- Holds the port skin of a wing sail's lowest third to shape; its flat side is glued to a starboard core.
- Datum: the spar's axis at the wing's foot.
- Skin: 1.35 mm ASA, its outer face a symmetric 8% section, chord 1,390 mm at the foot and 1,300 mm at the top, nose 585 mm ahead. It may span 100 mm at most under 300 Pa.
- Ribs: 0 to 6 mm below, 351 mm upward above.
- Spar 48 mm in diameter, which must stay free. Its pin reaches 28 mm forward of the axis, 148 mm up.
- Hub on the spar: 56 mm diameter up to 50 mm, with a 96 mm flange up to 10.2 mm.
- Enclosed air must escape at the trailing edge.
- Every gram counts, high on a boat.
- 20 a year.

The skin needs support only every 100 mm, so most of a solid core would be dead weight. I rout a lattice instead: three rows of windows, 95 mm high, between webs of 10 and 15 mm; the lowest web is 20 mm, less what the arc below takes from it. Solid bars stay where the loads gather: 50 mm behind the nose, 84 mm round the spar and 90 mm at the tail.

Rigid polyurethane board of 150 g/l routs cleanly to the curved section, needs no mould, and takes glue. The outside is cut 0.2 mm inside the skin for the adhesive.

A channel 58 mm wide and 29 mm deep clears spar, hub and pin, and leaves 17 to 23 mm of foam outside it. At the bottom edge a shallow arc, 10 mm high at the axis, clears the hub's flange; its 250 mm radius avoids a sharp notch.

Sealed windows would swell in the sun, so a groove 12 mm wide and 2 mm deep links each row to the tail. The core stops 7 mm behind the nose and 50 mm short of the tail. An unbroken nose bar would shut in the air ahead of it, about 25 ml between the ribs, which the brief forbids, so each groove also runs forward through that bar.

The part in CadQuery (millimetres):

```python
"""Lower left core."""

import math

import cadquery as cq

BOND, CLOSE, BUTT = 0.2, 0.1, 0.16
NOSE = 585
TIER, FOOT_CHORD, HEAD_CHORD = 357, 1390, 1120
SPAN = 3 * TIER
WING_THICK = 0.08
SKIN_WALL = 1.35
TAIL_R = 1.5
RIBS = ((0, 6), (TIER - 6, 12), (2 * TIER - 6, 12), (SPAN - 6, 6))  # height and thickness
CORE_ENDS, CORE_BITE = (7, 50), (250, 10)  # a core ends short of nose and trailing edge, and clears the hub's flange (radius, depth)
CORE_BARS, CORE_WEBS, CORE_ROWS = (50, 84, 90), (10, 15), 3  # bars behind the nose seam, round the spar and at the tail; outer and inner webs. The skin spans 100 at most
CORE_CHANNEL, CORE_VENT = (58, 29), (12, 2)  # width and depth in each half: for spar, hub and pin; and to let the nose and each row of windows breathe at the trailing edge


def foil(nose, chord, thick, inset=0):
    """One side of a symmetric NACA section from nose to tail, moved inward by inset."""
    height = lambda u: 5 * thick * chord * (0.2969 * u - 0.126 * u**2 - 0.3516 * u**4 + 0.2843 * u**6 - 0.1036 * u**8)
    points = []
    for u in ((k / 24) ** 1.3 for k in range(25)):
        nx, ny = (height(u + 1e-5) - height(u - 1e-5)) / 2e-5, 2 * chord * u
        length = math.hypot(nx, ny)
        points.append((nose - chord * u * u - inset * nx / length, height(u) - inset * ny / length))
    return points


def wing_side(z, inset=0):
    """From the nose to where the trailing edge is rounded."""
    chord = FOOT_CHORD + (HEAD_CHORD - FOOT_CHORD) * z / SPAN - TAIL_R
    return [(x, y + TAIL_R * ((NOSE - x) / chord) ** 3) for x, y in foil(NOSE, chord, WING_THICK, inset)]


def wing_half(z, inset):
    """The port half of an inset section; it closes beyond the centre plane."""
    side = wing_side(z, inset)
    return (
        cq.Workplane("XY", origin=(0, 0, z))
        .spline(side, parameters=list(range(len(side))))
        .line(-3, -7)
        .lineTo(side[0][0] + 1, side[0][1] - 6 - inset)
        .close()
        .val()
    )


def core_flat():
    return cq.Workplane("XZ", origin=(0, BUTT / 2, 0))


def core_ends(tier):
    return sum(RIBS[tier]) + CLOSE, RIBS[tier + 1][0] - CLOSE


def core_tail(z):
    return wing_side(z)[-1][0] + CORE_ENDS[1]


def core_outline(tier, depth):
    """A half core as it lies on its flat face, between two ribs."""
    (low, high), nose = core_ends(tier), NOSE - CORE_ENDS[0]
    outline = (
        core_flat()
        .polyline([(core_tail(low), low), (nose, low), (nose, high), (core_tail(high), high)])
        .close()
        .extrude(-depth)
    )
    if tier == 0:
        bite = core_flat().moveTo(0, low + CORE_BITE[1] - CORE_BITE[0]).circle(CORE_BITE[0]).extrude(-depth)
        outline = outline.cut(bite)
    return outline


def core_rows(tier):
    """The middle and the height of each row of windows."""
    (low, high), (outer, inner) = core_ends(tier), CORE_WEBS
    low += CORE_BITE[1] * (tier == 0)
    pitch = (high - low - 2 * outer + inner) / CORE_ROWS
    return [((low + high) / 2 + (k - (CORE_ROWS - 1) / 2) * pitch, pitch - inner) for k in range(CORE_ROWS)]


def core_windows(tier, depth):
    nose, spar, tail = CORE_BARS
    windows = []
    for z, height in core_rows(tier):
        for front, back in ((NOSE - CORE_ENDS[0] - nose, spar / 2), (-spar / 2, round(core_tail(z)) + tail)):
            windows.append(
                core_flat()
                .moveTo((front + back) / 2, z)
                .rect(front - back, height)
                .extrude(-depth)
                .edges("|Y")
                .fillet(16)
            )
    return windows


tier = 0
depth = WING_THICK * FOOT_CHORD

sections = [wing_half(z, SKIN_WALL + BOND) for z in (tier * TIER, (tier + 1) * TIER)]
piece = cq.Workplane(obj=cq.Solid.makeLoft(sections, True)).intersect(core_outline(tier, depth))
for window in core_windows(tier, depth):
    piece = piece.cut(window)
piece = piece.cut(cq.Workplane("XY").box(CORE_CHANNEL[0], 2 * CORE_CHANNEL[1], SPAN, centered=(True, True, False)))
for z, _ in core_rows(tier):
    vent = cq.Workplane("XY", origin=(NOSE - FOOT_CHORD / 2, 0, z)).box(FOOT_CHORD, 2 * CORE_VENT[1], CORE_VENT[0])
    piece = piece.cut(vent)

result = piece
```
